This piece carries the far end of a motor gear in a welding carriage and fixes its distance from the axle gear. One per machine, 300 a year.

Datum: the gear's horizontal axis, and distances along it from the motor's face. A motor plate, which holds the gear's near bearing, ends at 6 and has a round spigot, 35.98 in diameter and 2.5 high. Two M4 threads go through the plate, 15 to each side of the axis and 16 above it. The gear's teeth run from 9 to 19, 34 over the tips. Its far bearing, 15 x 24 x 5, sits from 20 to 25. The mating gear, also 34 over its tips, lies 32 below. The chassis wall to stand on is 8 thick, with its inner face at 28 and its top 3 below the axis; you may drill it. The whole drive lifts out through an opening 43.4 wide, centred on the axis, that ends at 35.4. Peak torque is 8 N m at the gear. It has to go back in the same place after service.

The gear distance depends on one bearing seat and one foot, so both belong in one piece, milled from 6061. The chamber, 36 in diameter, and the 24.01 bearing seat are bored in one set-up. The motor plate's spigot enters the same chamber, which keeps both bearings in line. The seat is 0.1 deeper than the bearing needs, for end float.

The body stops 14.5 below the axis. The mating gear's tips reach up to 15 below, so the chamber is open there and the teeth meet. The foot is 7 thick and stands on the wall's top.

Tooth force is 8 / 0.016 = 500 N, acting 17.5 from the line of the foot's holes. Two 4 mm dowels 30 apart take that twist as 290 N each, besides 250 N of direct push, and bring the housing back to its place. Two M4 screws between them hold it down. Two more, their heads let in by 1 mm, pull it to the motor plate.

The part in CadQuery (millimetres):

```python
"""Gear housing. Its foot stands on the chassis' wall; the chamber is open below, where the axle gear comes in.

z runs along the gear's axis from the motor's face, and y points up in the machine.
"""

import cadquery as cq

BOTH = (-1, 1)
CLEAR = {2.5: 2.9, 3: 3.4, 4: 4.5, 5: 5.5, 6: 6.6, 8: 8.5, 10: 10.5}
COUNTERBORE = {3: 6.2, 4: 7.5, 5: 9.5}
bearing_fit = 0.01  # k6 journals and H7 seats: one ring of a bearing is tight, the other slides
lead_in, end_float = 0.5, 0.1
GEAR_BEARING = (15, 24, 5)
deck_t = 8
deck_z = 62
chassis_z1 = deck_z - deck_t
wheel_d = 50
axle_y = 72.4
axle_z = wheel_d / 2
gear_m = 1
gear_teeth = 32
gear_w = 10
motor_x = -9
motor_z = axle_z + gear_m * gear_teeth
motor_plate_t = 6
stub_z, gear_collar, gear_relief_d, chamber_d = 3, (17.5, 1), 20, 36
stub_l = GEAR_BEARING[2] + gear_collar[1]
motor_gear_l = gear_w + 2 * stub_l
housing_w, housing_y, housing_end, housing_foot, housing_foot_t, housing_head = 42, (-14.5, 22), 26.4, 35, 7, 1
HOUSING_SCREWS = [(s * 15, 16) for s in BOTH]
seat_x = -40.5
seat_screw_pitch = 14
dowel_pitch = 30
dowel_d = 4
DOWELS, SEAT_SCREWS = ([(seat_x, axle_y + s * pitch / 2) for s in BOTH] for pitch in (dowel_pitch, seat_screw_pitch))

housing_seat_y, chamber_end = chassis_z1 - motor_z, stub_z + stub_l + gear_w + 0.5

body = (
    cq.Workplane("XY", origin=(0, sum(housing_y) / 2, motor_plate_t))
    .rect(housing_w, housing_y[1] - housing_y[0])
    .extrude(housing_end - motor_plate_t)
    .edges("|Z")
    .fillet(3)
)
foot = cq.Workplane("XY", origin=(-housing_w / 2, housing_seat_y, housing_end)).box(
    housing_w, housing_foot_t, housing_foot - housing_end, centered=False
)

# the chamber, the bearing's seat and the gear's relief, as (radius, z) corners
chamber_r = chamber_d / 2
bearing_r = (GEAR_BEARING[1] + bearing_fit) / 2
relief_r = gear_relief_d / 2
bearing_end = stub_z + motor_gear_l + end_float
bore = (
    cq.Workplane("XZ")
    .polyline([
        (0, motor_plate_t),
        (chamber_r + lead_in, motor_plate_t),
        (chamber_r, motor_plate_t + lead_in),
        (chamber_r, chamber_end),
        (bearing_r + lead_in, chamber_end),
        (bearing_r, chamber_end + lead_in),
        (bearing_r, bearing_end),
        (relief_r, bearing_end),
        (relief_r, housing_end + lead_in),
        (0, housing_end + lead_in),
    ])
    .close()
    .revolve(360, (0, 0, 0), (0, 1, 0))
)
body = body.union(foot).cut(bore)

body = (
    body.copyWorkplane(cq.Workplane("XY", origin=(0, 0, housing_end)))
    .pushPoints(HOUSING_SCREWS)
    .cboreHole(CLEAR[4], COUNTERBORE[4], housing_head)
)
for spots, d in ((SEAT_SCREWS, CLEAR[4]), (DOWELS, dowel_d + 0.03)):
    body = (
        body.copyWorkplane(cq.Workplane("XZ", origin=(0, housing_seat_y, 0)))
        .pushPoints([(axle_y - y, motor_x - x) for x, y in spots])
        .hole(d, housing_foot_t)
    )

result = body
```
